Inside a 35:1 cycloidal gear, two discs roll half a turn apart within 36 fixed pins of 6 mm on a 112 mm circle. Each disc is carried on a 52 × 15 mm roller bearing whose centre circles the gear's axis at 1 mm radius and 1,450 rpm. Eight rollers of 13.95 mm, on a 78 mm circle about the gear's axis, pass through it and take off 74 N·m rated and 162 N·m peak per disc. Both discs, with a thin spacer between them, share pins 32 mm long, and run in oil. The fitter must be able to set them half a turn apart by eye. Production is 480 a year, too few to pay for profile grinding.

A quench would distort the lobes, and correcting them means profile grinding. I avoid both by starting from wear steel sold at 450 HB and milling it hard. Lobes, holes and bore are finished in one holding, so they stay true to each other.

Thirty-five lobes against 36 pins give the ratio. The profile is struck with 0.03 mm of play and shifted by 0.1 mm, so that several pins share the load and tips and valleys stay clear. Flank pressure is an estimated 1,070 MPa at the peak, to be proved by test.

The roller holes must allow the orbit: 13.95 + 2 × 1 + 0.05 = 16 mm. On their 78 mm circle they leave 5 mm of steel both to the bearing bore and to the lobes' valleys, so neither web is the weaker.

The disc is 15 mm thick, as wide as its bearing. Two 3 mm holes beside one roller hole mark the timing.

The model, in CadQuery:

```python
"""Cycloid disc. Its flanks carry 770 MPa at the rated torque, of the 950 that they bear for life, and 1070 at the peak."""

import math
import cadquery as cq

BREAK = -0.5
SNUG = 0.02
NU205 = (25, 52, 15)
LOBES = 35
THROW = 1
PIN_R = 56
PIN_D = 6
LOBE_PLAY, LOBE_SHIFT = 0.03, 0.1
PINS = LOBES + 1
DRIVE_PINS = 8
DRIVE_R = 39
DISC_HOLE = 16
TIMING_D, TIMING_R = 3, 46  # two small holes flank the one drive hole that faces a valley; the discs go on with these marks half a turn apart
DISC_W = NU205[2]


def polar(radius, angle):
    return radius * math.cos(math.radians(angle)), radius * math.sin(math.radians(angle))


def circle_of(radius, count, first=0):
    return [polar(radius, first + 360 * k / count) for k in range(count)]


def seat(bearing, fit):
    return (bearing[1] - fit) / 2


def cycloid(share):
    """Point and direction on the disc's rim, a share of one lobe on from the valley on +x."""
    t, r = 2 * math.pi * share / LOBES, PIN_R + LOBE_SHIFT
    centre = cq.Vector(r * math.cos(t) - THROW * math.cos(PINS * t), r * math.sin(t) - THROW * math.sin(PINS * t))
    way = cq.Vector(THROW * PINS * math.sin(PINS * t) - r * math.sin(t), r * math.cos(t) - THROW * PINS * math.cos(PINS * t)).normalized()
    return centre + cq.Vector(-way.y, way.x) * (PIN_D / 2 + LOBE_SHIFT + LOBE_PLAY), way


DRIVE_HOLES, DISC_SEAT = circle_of(DRIVE_R, DRIVE_PINS), seat(NU205, SNUG)
TIMING_HOLES = [polar(TIMING_R, way * 180 / DRIVE_PINS) for way in (1, -1)]
LOBE_SHARES = [0, 0.02, 0.045, 0.08, 0.13, 0.2, 0.3, 0.4, 0.5, 0.6, 0.7, 0.8, 0.87, 0.92, 0.955, 0.98, 1]

points, ways = zip(*[cycloid(share) for share in LOBE_SHARES])
lobe = cq.Edge.makeSpline(list(points), tangents=list(ways), scale=False)
rim = cq.Wire.assembleEdges([lobe.rotate(cq.Vector(0, 0, 0), cq.Vector(0, 0, 1), 360 * k / LOBES) for k in range(LOBES)])

bore = (
    cq.Workplane("XZ")
    .polyline([(0, 0), (DISC_SEAT - BREAK, 0), (DISC_SEAT, -BREAK), (DISC_SEAT, DISC_W + BREAK), (DISC_SEAT - BREAK, DISC_W), (0, DISC_W)])
    .close()
    .revolve(360, (0, 0, 0), (0, 1, 0))
)

disc = (
    cq.Workplane("XY")
    .add(rim)
    .toPending()
    .extrude(DISC_W)
    .cut(bore)
    .faces(">Z")
    .workplane(origin=(0, 0, DISC_W))
    .pushPoints(DRIVE_HOLES)
    .cskHole(DISC_HOLE, DISC_HOLE - 2 * BREAK, 90)
    .pushPoints(TIMING_HOLES)
    .hole(TIMING_D)
)

result = disc
```
